- Supports the thin skin in the rear of a model aeroplane's wing and ties the ribs together. One under the upper and one under the lower skin of each panel: 200 a year.
- Runs from 39 to 363 mm from the centre, parallel to the straight trailing edge and 44 mm ahead of it.
- Crosses seven ribs, 2 mm thick and at most 55 mm apart.
- Here the wing is 13.2 mm thick outside, and each surface slopes 7.1° to the chord plane at every rib. Skins are 0.6 mm.
- The ribs must keep at least 7 mm of height between the two caps.
- Load: 650 Pa on the skin at 6 g, or about 1.4 N on each bay for a strip 40 mm wide.

The rear of the wing has the same slope at every rib, so a straight stick fits all seven notches, and the same stick serves above, below, left and right. It is sawn from spruce strip with square ends, 324 mm long.

The section is 6 x 2 mm, laid flat. The wide face gives the skin something to be glued to. The thin side is forced by the ribs, which are shallow here: with 2 mm caps 7.1 mm of rib remains at the narrowest place between the notches, and 3 mm caps would leave little more than 5.

Strength is no issue. In a 55 mm bay, 1.4 N makes 1.4 x 55 / 8 = 10 N mm. Over a section modulus of 4 mm³ that is 2.5 MPa, far below what spruce bears along the grain.

The part in CadQuery (millimetres):

```python
"""Rear spar cap. It lies flat, and x runs outward from its inboard end, which is 39 mm from the wing's centre."""

import cadquery as cq

RIBS = ((40, 2), (95, 2), (149, 2), (202, 2), (255, 2), (310, 2), (362, 2), (442, 2), (509, 2), (576, 2), (643, 2), (711, 2))  # station and thickness
FIN_RIB = 7
REAR_CAP_W = 6
REAR_CAP_T = 2


def rib_face(number, side):
    """Station of a rib's inboard (-1) or outboard (1) face."""
    x, thick = RIBS[number - 1]
    return x + side * thick / 2


length = rib_face(FIN_RIB, 1) - rib_face(1, -1)
width = REAR_CAP_W
height = REAR_CAP_T

result = cq.Workplane("XY").box(length, width, height, centered=(False, True, True))
```
